A digging machine locks itself in a shaft by pushing a round bolt out of each of its five feet. The part wanted guides the bolt's bush and carries the cylinder that moves it. All distances run back from the foot's front face.
- Bolt: 250 mm diameter, 330 mm long, flush with the front when drawn in, stroke 150 mm.
- Wiper: 280 mm outside, from 30 to 45 mm. Bush: 280 mm outside, from 45 to 175 mm, pressed in.
- Cylinder flange: 350 mm across, seated at 360 mm, with eight M20 screws on a 304 mm circle. Peak thrust is 630 kN.
- The part is welded into the 40 mm front plate and a second plate from 230 to 260 mm; their holes are cut to suit.
- Silty water gets in behind the bolt and must get out again as the bolt moves.

Five a year.

Bush, wiper and cylinder must share one axis, so they all sit in a single turned piece of S355. It is 350 mm across, like the cylinder's flange, and 360 mm long. Its rear face squares the cylinder but does not centre it: the flange is flat, and its 22 mm holes let it lie 1 mm off the axis. So its screws are tightened last, with the bolt on the rod and drawn in, when the bush holds the rod central.

The front bore is 280 mm for wiper and bush and ends in a shoulder at 175 mm, against which the bush is pressed. Behind it the bore is 256 mm, so the bolt runs only in the bush.

The cylinder's thrust pulls on its screws: 630 kN over eight is 79 kN each. They go into blind threads 35 mm deep in the rear face, with 13 mm of steel or more on either side.

Eight radial holes of 25 mm, centred at 340 mm, open the space behind the drawn-in bolt. Water and silt leave there instead of being packed against the cylinder. They lie midway between the screws, so the two sets of holes do not meet.

CAD program (CadQuery, mm):

```python
"""Lock sleeve."""

import math
import cadquery as cq


def sin(a): return math.sin(math.radians(a))


def cos(a): return math.cos(math.radians(a))


def polar(r, a): return (r * cos(a), r * sin(a))


def ring_of(r, count, first=0): return [polar(r, first + 360 * k / count) for k in range(count)]


PITCH = {3: 0.5, 8: 1.25, 16: 2, 20: 2.5, 24: 3, 30: 1.5, 36: 3}
LOCK_D = 250
SLEEVE_D = 350
SLEEVE_L = 360
LOCK_BUSH_D = 280
LOCK_BUSH_FROM = 45
LOCK_BUSH_L = 130
VENT_D = 25
VENTS = 8
VENT_Z = 340
LOCK_BOLTS = ring_of(152, VENTS, 180 / VENTS)


def tapped(face, spots, d, depth):
    """Blind tapped holes in a face, drilled three pitches deeper."""
    return face.pushPoints(spots).cboreHole(d - PITCH[d], d, depth, depth + 3 * PITCH[d])


def turned(*profile):
    """Revolves a half section (radius, z)."""
    return cq.Workplane("XZ").polyline(profile).close().revolve(360, (0, 0, 0), (0, 1, 0))


def lock_sleeve_profile():
    seat, bore, body, shoulder = LOCK_BUSH_D / 2, LOCK_D / 2 + 3, SLEEVE_D / 2, LOCK_BUSH_FROM + LOCK_BUSH_L
    return [(seat + 1, 0), (body - 1, 0), (body, 1), (body, SLEEVE_L - 1), (body - 1, SLEEVE_L), (bore + 1, SLEEVE_L), (bore, SLEEVE_L - 1), (bore, shoulder), (seat, shoulder), (seat, 3)]


sleeve = turned(*lock_sleeve_profile())
sleeve = tapped(sleeve.faces(">Z").workplane(origin=(0, 0, SLEEVE_L)), LOCK_BOLTS, 20, 35)

# the room behind the bolt breathes and sheds its silt into the leg
vent = cq.Workplane("YZ", origin=(SLEEVE_D / 4, 0, VENT_Z)).circle(VENT_D / 2).extrude(SLEEVE_D / 2)
for k in range(VENTS):
    sleeve = sleeve.cut(vent.rotate((0, 0, 0), (0, 0, 1), 360 * k / VENTS))

result = sleeve
```
